This is the frame half of an outdoor door hinge, 200,000 a year. Its pocket is 89 mm long, up to 3 mm deep, and reaches 44.5 mm from the pin's axis with 10 mm corner radii; 4.5 mm countersunk screws with 9 mm heads hold it. Two bushes seat 23.95 mm either side of the middle; their 10.1 x 8 mm sleeves have keys for two square flats 5 mm from the axis. A 15 mm barrel turns between them. The pin's 10.06 mm knurl must grip at either outer end. The door's leaf shuts parallel, its face 2.5 mm from the axis, with a 2 to 4 mm gap. Its 10 mm stud, 30.5 mm out, sweeps a radius of 40.7 mm and needs 0.5 mm clearance. Loads are 600 N square to the leaf, 1,200 N along the pin and 6 kN from stud toward barrel.

The 600 N pull bends the leaf about its inner screws, 26.5 mm out, where the stud's opening and two countersinks leave about 52.5 mm of width. In 2.5 mm strip that gives about 290 MPa, so I choose S355 in a cold-forming grade, made in a progressive die.

The leaf runs straight into two knuckles, which puts its face 5 mm from the axis and the gap at 2.5 mm. Each knuckle curls 270 degrees round a 10 mm bore and ends in a straight tip. Tip and leaf form the square corner for the bush's keys. The corners beside the knuckles may yield locally at 1,200 N.

The stud's tip sweeps out to 40.4 mm at the face. An ellipse of 21.5 x 19.5 mm reaches 41.25 mm and clears it by 0.8 mm. Toward the barrel 9.75 mm of steel remains, for about 123 MPa in shear at 6 kN. Both bores stay free of paint.

The part in FreeCAD (millimetres):

```python
"""Hole leaf."""

from math import cos, radians, sin, sqrt

import FreeCAD as App
import Part
from FreeCAD import Vector

LENGTH, WIDTH, T = 89, 89, 2.5
CORNER_R = 10  # suits a pocket routed with a 20 mm cutter
BORE = 10  # a knuckle is sized on a mandrel, and ends in a straight tip
SEAM = 0.5  # left open under that tip
SCREWS = [(35, 26.5), (18, 35.5)]  # mirrored about the middle
STAR_POINTS = 7
STAR_OUT, STAR_OUT_R = 7.6, 0.5  # circle through the notches' corners, and their rounding
STAR_IN, STAR_IN_R = 5.5, 2  # the same for the teeth
SINK_D, SINK_LIP = 9.2, 0.3
FORK_AT, FORK_R = 10, 1  # from the axis to the edge between the knuckles
STUD_AT, OVAL_L, OVAL_W = 30.5, 21.5, 19.5  # the stud's hole is longer across the leaf, for its arc
MID_KNUCKLE = 41
FLANGE_T = 1.6
END_PLAY = 0.5  # the coat takes 0.1 of it
REACH = WIDTH / 2
RI, RO = BORE / 2, BORE / 2 + T  # inside and outside of a curl
CURL_TIP = RI - SEAM
FORK = MID_KNUCKLE + 4 * FLANGE_T + END_PLAY  # between the end knuckles
SEATS = [(side * x, y, turn) for x, y in SCREWS for side, turn in ((-1, 0), (1, 180))]  # one notch points to the middle


def star_corners():
    """The corners of a toothed screw hole: x, y and rounding."""
    corners = []
    for i, (d, rounding) in enumerate([(STAR_OUT, STAR_OUT_R), (STAR_IN, STAR_IN_R)] * STAR_POINTS):
        angle = radians(i * 180 / STAR_POINTS)
        corners.append((d / 2 * cos(angle), d / 2 * sin(angle), rounding))
    return corners


def screw_seat():
    """What one screw seat takes out of a leaf whose face is z = 0."""
    r = SINK_D / 2
    points = [Vector(x, y, -T) for x, y, rounding in star_corners()]
    star = Part.Face(Part.makePolygon(points + points[:1])).extrude(Vector(0, 0, T))
    for x, y, rounding in star_corners():
        corner = Vector(x, y, -T / 2)
        edge = min(star.Edges, key=lambda e: e.CenterOfMass.distanceToPoint(corner))
        star = star.makeFillet(rounding, [edge])
    lip = Part.makeCylinder(r, SINK_LIP, Vector(0, 0, -SINK_LIP))
    cone = Part.makeCone(0, r, r, Vector(0, 0, -SINK_LIP - r))
    return star.multiFuse([lip, cone]).removeSplitter()


def at(y, z):
    """A point of the leaf's profile, at its left end."""
    return Vector(-LENGTH / 2, y, z)


seat = screw_seat()
diagonal = sqrt(0.5)
outside = Part.Arc(at(0, -RO), at(-RO * diagonal, RO * diagonal), at(RO, 0)).toShape()
tip = Part.makePolygon([at(RO, 0), at(RO, -CURL_TIP), at(RI, -CURL_TIP), at(RI, 0)])
inside = Part.Arc(at(RI, 0), at(-RI * diagonal, RI * diagonal), at(0, -RI)).toShape()
plate = Part.makePolygon([at(0, -RI), at(REACH, -RI), at(REACH, -RO), at(0, -RO)])
profile = Part.Wire([outside, *tip.Edges, inside, *plate.Edges])
leaf = Part.Face(profile).extrude(Vector(LENGTH, 0, 0))
corners = [e for e in leaf.Edges if e.CenterOfMass.y > REACH - 0.01 and e.Length < 2 * T]
leaf = leaf.makeFillet(CORNER_R, corners)

fork = Part.makeBox(FORK, 2 * FORK_AT, 4 * RO, Vector(-FORK / 2, -FORK_AT, -2 * RO))
fork = fork.makeFillet(FORK_R, [e for e in fork.Edges if abs(e.CenterOfMass.z) < 0.01])
ellipse = Part.Ellipse(
    Vector(0, STUD_AT + OVAL_L / 2, -2 * RO),
    Vector(OVAL_W / 2, STUD_AT, -2 * RO),
    Vector(0, STUD_AT, -2 * RO),
)
oval = Part.Face(Part.Wire([ellipse.toShape()])).extrude(Vector(0, 0, 4 * RO))
leaf = leaf.cut(fork).cut(oval)

for x, y, turn in SEATS:
    leaf = leaf.cut(seat.rotated(Vector(0, 0, 0), Vector(0, 0, 1), turn).translated(Vector(x, y, -RI)))

result = leaf
Part.show(result)
```
